- Latches a trunking plug to its outlet by itself; a thumb on the plug's face releases it.
- Datum: the axis of two fixed 3 mm pivots, 34.8 mm between centres. "Ahead" is toward the cable.
- The outlet has two square edges in line with the pivots, 1.5 mm ahead. Their undersides are 27.6 mm below the axis, and they are 4.2 mm thick. The pockets run 8.5 mm ahead of them and are 12 mm deep.
- Each edge may pull with 170 N.
- The thumb recess is open at the back, 44 mm wide there and about 37 mm at its inner end. Its floor is 1.4 mm above the axis, the plug's face 14.5 mm.
- A 7 mm coil spring stands on that floor 13.5 mm behind the axis, 8.6 mm long when fitted, pushing with 7 N.
- Two sprung pawls end 8.25 mm behind the axis, to keep the piece captive. Their heads reach out to 15.55 mm from centre.
- Slots in the recess's 1.8 mm floor let the legs through. They run from the axis to 16.3 mm behind it, 15.55 to 19.25 mm from centre. From 5.25 to 7.25 mm behind the axis their inner sides slope in to 14.75 mm, which leaves room for a tooth ahead of each pawl.
- The legs also pass through the base's floor, 19 to 21 mm below the axis. Its two slots are 3.5 mm wide, with their middles 17.55 mm from centre, and run from 1 mm behind the axis to 9.2 mm ahead. Their rear ends stop the legs at rest.
- 100,000 a year.

Pad and legs are one moulding, so the thumb moves both hooks together.

Each hook is 2.2 mm deep. Six degrees of rock moves it 27.6 × sin 6° = 2.9 mm, which clears the edge. The hook's face lies level and slightly ahead of the pivot, so a pull on the plug shuts it. A ramp below lets the edge push it aside on the way in.

At the hook the leg is 5 × 3.0 mm, and its middle is 3.6 mm off the line of pull. With 170 N, tension and bending add up to about 60 MPa, which is why I choose PA6-GF30.

The legs are open-jawed at the pivots, so the lock slides on from behind. A ramped tooth on each hub then snaps past a pawl.

The pad is 2 mm thick with five shallow dimples. A spigot inside the coil spring meets the recess's floor and ends the stroke. Two slides form the legs' profiles.

CAD program (CadQuery, mm):

```python
"""Lock. X runs ahead, toward the cable, and Z up to the plug's face; the pivots' axis lies at X 20.5, Z 25."""

from math import acos, asin, atan2, cos, hypot, pi, radians, sin, sqrt, tan
import cadquery as cq

DRAFT = 1
FINE_DRAFT = 0.6
WALL, RIB, SEAM = 1.8, 1.6, 0.2
WIDTH = 60
PANEL_X = 23
PANEL_TOP = 39.5
PANEL_R = 105
PANEL_CROSS_R = 45
SEAT_Z, FLOOR_Z = 4, 6
RIM_Z = 22.8
SEAL = 2.4
SQUEEZE = 0.6
LEDGE_Z = RIM_Z + SEAL - SQUEEZE
OUTLET_Z = 1.6
OUTLET_EDGE = 4.2
PAD_SIDE_X, PAD_SIDE_Y, PAD_SIDE_R = -15.5, 22.7, 170
PAD_WAIST, PAD_WAIST_R, PAD_NOSE, PAD_NOSE_R = 18, 33, -3.6, 64
PAD_THICK = 2
PAD_LIP_Z = 30.3
PAD_CORNER_R = 1
PAD_EDGE_R = 1.2
DIMPLES, DIMPLE_D, DIMPLE_DEPTH = [(12, 0), *((x, side * y) for x, y in ((3.4, 11.4), (13.4, 10.5)) for side in (-1, 1))], 4.2, 0.5
RECESS_Z = LEDGE_Z + WALL
PIVOT_X, PIVOT_Z, PIVOT_D, PIVOT_PLAY, HUB_R, FORK, LOCK_SWING = 20.5, 25, 3, 0.2, 8, 1.4, 6
LEG_Y = 17.4
LEG_THICK = 3.4
LEG_WIDTH = 5
HEAD_Z = 30.6
HOOK_X, HOOK_Z, HOOK, HOOK_RAMP, FLOOR_SLOT = 21, OUTLET_Z - OUTLET_EDGE, 2.2, 6, (19.5, 29.7)
TOOTH = 0.8
SPRING_X = 7
SPRING_D = 7
SPRING_FITTED = 8.6
SPIGOT_D = 5
TOWER_END = -19.5
ABOVE = PANEL_TOP + 1


def block(x0, x1, width, z0, z1):
    return cq.Workplane(origin=((x0 + x1) / 2, 0, z0)).box(x1 - x0, width, z1 - z0, centered=(True, True, False))


def panel(inset=0):
    """The plug's oval face is part of a spindle; the lock's pad carries it on."""
    radius = PANEL_R - inset
    x, z = radius * cos(radians(55)), PANEL_CROSS_R - PANEL_R + radius * sin(radians(55))
    return (
        cq.Workplane("XZ", origin=(PANEL_X, 0, PANEL_TOP - PANEL_CROSS_R))
        .moveTo(-x, 0)
        .lineTo(-x, -z)
        .threePointArc((0, inset - PANEL_CROSS_R), (x, -z))
        .lineTo(x, 0)
        .close()
        .revolve(360, (0, 0), (1, 0))
    )


def recess_plan(z, inset=0):
    """The pad's outline in the thumb recess, which is open at the back."""
    side = (PAD_SIDE_X, PAD_SIDE_Y - PAD_SIDE_R)
    waist = (PAD_WAIST + PAD_WAIST_R, 0)

    # centre of the rounded corner between side and waist
    to_side, to_waist = PAD_SIDE_R - PAD_CORNER_R, PAD_WAIST_R + PAD_CORNER_R
    dx, dy = waist[0] - side[0], waist[1] - side[1]
    span = hypot(dx, dy)
    along = (to_side**2 - to_waist**2 + span**2) / (2 * span)
    across = sqrt(to_side**2 - along**2)
    corner = (side[0] + (along * dx - across * dy) / span, side[1] + (along * dy + across * dx) / span)

    start = acos((-8 - PAD_SIDE_X) / PAD_SIDE_R)
    a = atan2(corner[1] - side[1], corner[0] - side[0])
    b = atan2(waist[1] - corner[1], waist[0] - corner[0])

    def at(centre, radius, angle):
        return centre[0] + radius * cos(angle), centre[1] + radius * sin(angle)

    side_r, corner_r = PAD_SIDE_R - inset, PAD_CORNER_R - inset
    half = [
        at(side, side_r, start),
        at(side, side_r, (start + a) / 2),
        at(side, side_r, a),
        at(corner, corner_r, (a + b) / 2),
        at(corner, corner_r, b),
    ]
    other = [(x, -y) for x, y in half]
    return (
        cq.Workplane(origin=(0, 0, z))
        .moveTo(*half[0])
        .threePointArc(half[1], half[2])
        .threePointArc(half[3], half[4])
        .threePointArc(at(waist, PAD_WAIST_R + inset, pi), other[4])
        .threePointArc(other[3], other[2])
        .threePointArc(other[1], other[0])
        .close()
        .val()
    )


def recess():
    """The room over the recess's floor; it narrows on the way up by the draft angle."""
    inset = (ABOVE - RECESS_Z) * tan(radians(FINE_DRAFT))
    return cq.Workplane(obj=cq.Solid.makeLoft([recess_plan(RECESS_Z), recess_plan(ABOVE, inset)], True))


def nose(z0, angle, inset=0):
    radius, height = PAD_NOSE_R - inset, ABOVE - z0
    return cq.Workplane(
        obj=cq.Solid.makeCone(radius, radius - height * tan(radians(angle)), height, cq.Vector(PAD_NOSE + PAD_NOSE_R, 0, z0))
    )


def pad_lip(thickness):
    """The lip that hangs from the pad's nose."""
    return block(-WIDTH, 8, 2 * WIDTH, PAD_LIP_Z, ABOVE).cut(nose(PAD_LIP_Z, DRAFT, thickness))


def beyond_pad():
    """All that lies over the recess's floor, beside the pad and ahead of its waist."""
    return block(PIVOT_X - HUB_R, 2 * PIVOT_X, WIDTH, RECESS_Z, ABOVE).cut(recess())


def between_legs():
    """The room between the lock's legs; it leaves a ramped tooth on the back of each hub for the cover's pawl."""
    face, back = LEG_Y - LEG_THICK / 2, PIVOT_X - HUB_R
    grow = (PANEL_TOP - 1 - TOWER_END) * tan(radians(FINE_DRAFT))
    height = ABOVE - TOWER_END
    slope = TOOTH / 1.4
    lean = sqrt(1 + slope**2)
    apex = back + 2 - (face + grow * lean) / slope
    shoulder = back + 2 + grow * (1 - lean) / slope
    narrow = (
        cq.Workplane(origin=(PIVOT_X, 0, TOWER_END))
        .rect(2 * PIVOT_X, 2 * (face - TOOTH + grow))
        .extrude(height, taper=FINE_DRAFT)
    )
    wide = (
        cq.Workplane(origin=(0, 0, TOWER_END))
        .polyline([
            (apex, 0), (shoulder, -face - grow), (2 * PIVOT_X, -face - grow),
            (2 * PIVOT_X, face + grow), (shoulder, face + grow),
        ])
        .close()
        .extrude(height, taper=FINE_DRAFT)
    )
    return narrow.union(wide)


def make_lock():
    swing, seat_z = radians(LOCK_SWING), RECESS_Z + SPRING_FITTED
    stop_z = PIVOT_Z + (RECESS_Z - PIVOT_Z + (PIVOT_X - SPRING_X + SPIGOT_D / 2) * sin(swing)) / cos(swing)
    barb, root, tip = HOOK_X - HOOK / 2, HOOK_X + HOOK / 2, HOOK_Z - HOOK_RAMP
    back, jaw, front, rest = PIVOT_X - HUB_R, PIVOT_X + FORK, root + LEG_WIDTH, FLOOR_SLOT[0]
    # Each leg hangs on a pivot of the cover and rests against the end of its slot in the base.
    # Its catch lies level and just ahead of the pivot, so that it swings in without rising and a pull shuts it
    legs = (
        cq.Workplane("XZ")
        .polyline([
            (back - 0.4, ABOVE), (back, PIVOT_Z - 2), (rest, FLOOR_Z + 1), (rest, SEAT_Z - 0.4), (root, OUTLET_Z + 0.6),
            (root, HOOK_Z), (barb, HOOK_Z), (barb, HOOK_Z - 0.8), (root + 1, tip), (front - 1.5, tip), (front, HOOK_Z), (front, SEAT_Z),
            (jaw, PIVOT_Z - PIVOT_D), (jaw, HEAD_Z), (front, HEAD_Z), (front, ABOVE),
        ])
        .close()
        .extrude(LEG_Y + LEG_THICK / 2, both=True)
    )
    pivot_slot = (
        cq.Workplane("XZ")
        .center(jaw, PIVOT_Z)
        .slot2D(2 * FORK + PIVOT_D + PIVOT_PLAY, PIVOT_D + PIVOT_PLAY)
        .extrude(LEG_Y + LEG_THICK, both=True)
    )
    legs = legs.cut(pivot_slot).cut(between_legs()).intersect(panel(PAD_THICK / 2)).cut(beyond_pad())

    lock = recess().intersect(nose(RECESS_Z, FINE_DRAFT)).intersect(panel())
    lock = lock.faces(">Z").edges("<X").fillet(PAD_EDGE_R)
    lock = lock.cut(panel(PAD_THICK).cut(pad_lip(RIB)))

    ball = (DIMPLE_D**2 / 4 + DIMPLE_DEPTH**2) / (2 * DIMPLE_DEPTH)
    reach = PANEL_R + ball - DIMPLE_DEPTH
    for x, y in DIMPLES:
        # the ball's centre lies on the panel's normal at the dimple
        turn = asin(y / (PANEL_CROSS_R - PANEL_R + sqrt(PANEL_R**2 - (x - PANEL_X) ** 2)))
        dx = (x - PANEL_X) * reach / PANEL_R
        r = PANEL_CROSS_R - PANEL_R + sqrt(reach**2 - dx**2)
        centre = (PANEL_X + dx, r * sin(turn), PANEL_TOP - PANEL_CROSS_R + r * cos(turn))
        lock = lock.cut(cq.Workplane(origin=centre).sphere(ball, direct=cq.Vector(1, 0, 0)))

    lock = lock.union(legs)
    # seat of the spring
    lock = lock.union(cq.Workplane(origin=(SPRING_X, 0, seat_z)).circle(SPRING_D / 2 + SEAM).extrude(PAD_THICK))
    # its spigot ends the stroke
    foot = cq.Vector(SPRING_X, 0, stop_z)
    spigot = cq.Solid.makeCone(SPIGOT_D / 2, SPIGOT_D / 2 + 0.1, seat_z - stop_z, foot)
    bore = cq.Solid.makeCone(1.4, 1.25, seat_z - stop_z + 1.2, foot)
    return lock.union(cq.Workplane(obj=spigot)).cut(cq.Workplane(obj=bore))


result = make_lock()
```
